Please design the cover for a tray of bare dies. Heights are from the tray's deck top, positions from its centre. The deck is 92.5 mm square at its root, drafted 2 degrees, and 2 mm high. Its top edge is rounded by 0.3 mm, and its pockets fill the middle 88 mm square. Its upper left corner is cut by 2.5 mm and the others have 0.5 mm radii. A rail surrounds it, out to 101.4 mm square, with a 5 mm cut upper left; stay within that outline.

The cover must shut every pocket, fit only one way round, and drop home by its weight when set down 0.7 mm off. Another tray stands on top with 20 N. Its underside has a square recess, 93 mm wide and 1.8 mm deep, whose ceiling has openings in the middle 85 mm square. A 75 mm square label must stay clear of it. Rise 5 mm at most. Surfaces: 10^4 to 10^11 ohms, washed in deionised water. Yearly need: 50,000.

Both faces of this cover have to nest, so it gets a recess below and a rim above. The recess is 93 mm square and 1.8 mm deep. Against a 2 mm deck its ceiling lands first and shuts the pockets, with the rails 0.2 mm apart. A 2.5 mm cut in one corner blocks any other way round. The lead-in, 0.55 mm wide and 0.7 mm high, adds to about 0.26 mm of play and catches a 0.7 mm error.

The rim repeats the deck's outline and stands 2 mm over the rail. It is about 2 mm wide, directly above the deck's border, so the stack's load passes straight down. Inside it the 2.6 mm panel lies 1.4 mm lower, which protects the label.

I mould it in PC ESD for the resistance range. The gate enters the rail's edge, away from label and dies, in a 0.6 mm relief that hides a stub of up to 0.5 mm.

CAD program (CadQuery, mm):

```python
"""Lid, drawn up from its foot at z = 0; the top of the tray's deck lies at z = 1.8."""

import math

import cadquery as cq

SIDE = 101.4
INDEX_CUT = 5
STEP = 2  # the tray's deck and the lid's rim, over their rails
DECK = 92.5
DECK_R = 0.5
KEY_CUT = 2.5  # the cut corner of the lid's rim; on the deck and in the lid's recess
RECESS = 93  # takes a deck with 0.25 of play a side
RECESS_DEPTH = STEP - 0.2  # short of the step by both tolerances, so that deck or rim bears first
LEAD_IN_W, LEAD_IN_H = 0.55, 0.7  # steep enough for the lid to slide home by its weight
DRAFT = 2
ROOT_R = 0.3  # inside corners, and the deck's edge that lies in one
LID_R = 3
NECK, PANEL_T = 2, 2.6  # the neck between rail and rim packs the panel, and freezes with it
LID_H = RECESS_DEPTH + NECK + STEP
PANEL, PANEL_CUT = 88.3, 1.3
PANEL_Z = RECESS_DEPTH + PANEL_T
EDGE_GATE_W, EDGE_GATE_H, STUB = 6, 2.8, 0.5  # the gate, and the most that clipping leaves of it
RELIEF_W, RELIEF_DEPTH = 12, 0.6  # keeps that stub inside the outline
RELIEF_Y = RELIEF_DEPTH - SIDE / 2


def keyed_square(side, cut, radius=0):
    """A square with its upper left corner cut at 45 degrees and the other three rounded."""
    square = cq.Sketch().rect(side, side)
    if radius:
        square = square.vertices(">X or <Y").fillet(radius).reset()
    return square.vertices("<X and >Y").chamfer(cut).reset()


def grown(side, cut, margin):
    """Side and cut of a keyed square whose five sides all lie further out by the margin."""
    return side + 2 * margin, cut + (2 - math.sqrt(2)) * margin


def nesting_plate(outline, recess, height):
    """Rail and raised deck, with the recess that drops over another deck."""
    rail = cq.Workplane("XY").placeSketch(outline).extrude(height - STEP, taper=DRAFT)
    deck = (
        cq.Workplane("XY", origin=(0, 0, height - STEP))
        .placeSketch(keyed_square(DECK, KEY_CUT, DECK_R))
        .extrude(STEP, taper=DRAFT)
    )
    # Recess, whose ceiling lies on the deck below and shuts its pockets
    pocket = cq.Workplane("XY").placeSketch(recess).extrude(RECESS_DEPTH, taper=DRAFT)
    plate = rail.union(deck).cut(pocket)
    # Level edges of the ceiling, the deck's root and the deck's top
    reach = RECESS / 2 + 0.5
    plate = (
        plate.edges(cq.selectors.BoxSelector((-reach, -reach, 1), (reach, reach, height + 1)))
        .filter(lambda e: e.BoundingBox().zlen < 0.01)
        .fillet(ROOT_R)
    )
    # Lead-in: its width lies in the foot, its height runs along the drafted wall
    draft = math.radians(DRAFT)
    slope = math.degrees(
        math.atan2(LEAD_IN_W + LEAD_IN_H * math.sin(draft), LEAD_IN_H * math.cos(draft))
    )
    lead_in = (
        cq.Workplane("XY")
        .placeSketch(keyed_square(*grown(RECESS, KEY_CUT, LEAD_IN_W), DECK_R + LEAD_IN_W))
        .extrude(RECESS_DEPTH / 2, taper=slope)
    )
    return plate.cut(lead_in)


outline = keyed_square(SIDE, INDEX_CUT, LID_R).polygon(
    [
        (-RELIEF_W / 2, -SIDE / 2),
        (RELIEF_W / 2, -SIDE / 2),
        (RELIEF_W / 2 - RELIEF_DEPTH, RELIEF_Y),
        (-RELIEF_W / 2 + RELIEF_DEPTH, RELIEF_Y),
        (-RELIEF_W / 2, -SIDE / 2),
    ],
    mode="s",
)
lid = nesting_plate(outline, keyed_square(RECESS, KEY_CUT, DECK_R), LID_H)

# The sunken label panel leaves a rim, which locates and carries the next pack of a stack
panel_depth = LID_H - PANEL_Z
panel_top = grown(PANEL, PANEL_CUT, panel_depth * math.tan(math.radians(DRAFT)))
# Drawn at the rim and looking down, with the cut corner still at the upper left of the lid
panel = (
    cq.Workplane(cq.Plane(origin=(0, 0, LID_H), xDir=(0, -1, 0), normal=(0, 0, -1)))
    .placeSketch(keyed_square(*panel_top))
    .extrude(panel_depth, taper=DRAFT)
    .faces("<Z")
    .edges()
    .fillet(ROOT_R)
)

gate = (
    cq.Workplane("XY")
    .center(0, RELIEF_Y)
    .rect(EDGE_GATE_W, 2 * STUB)
    .extrude(EDGE_GATE_H, taper=DRAFT)
)

result = lid.cut(panel).union(gate)
```
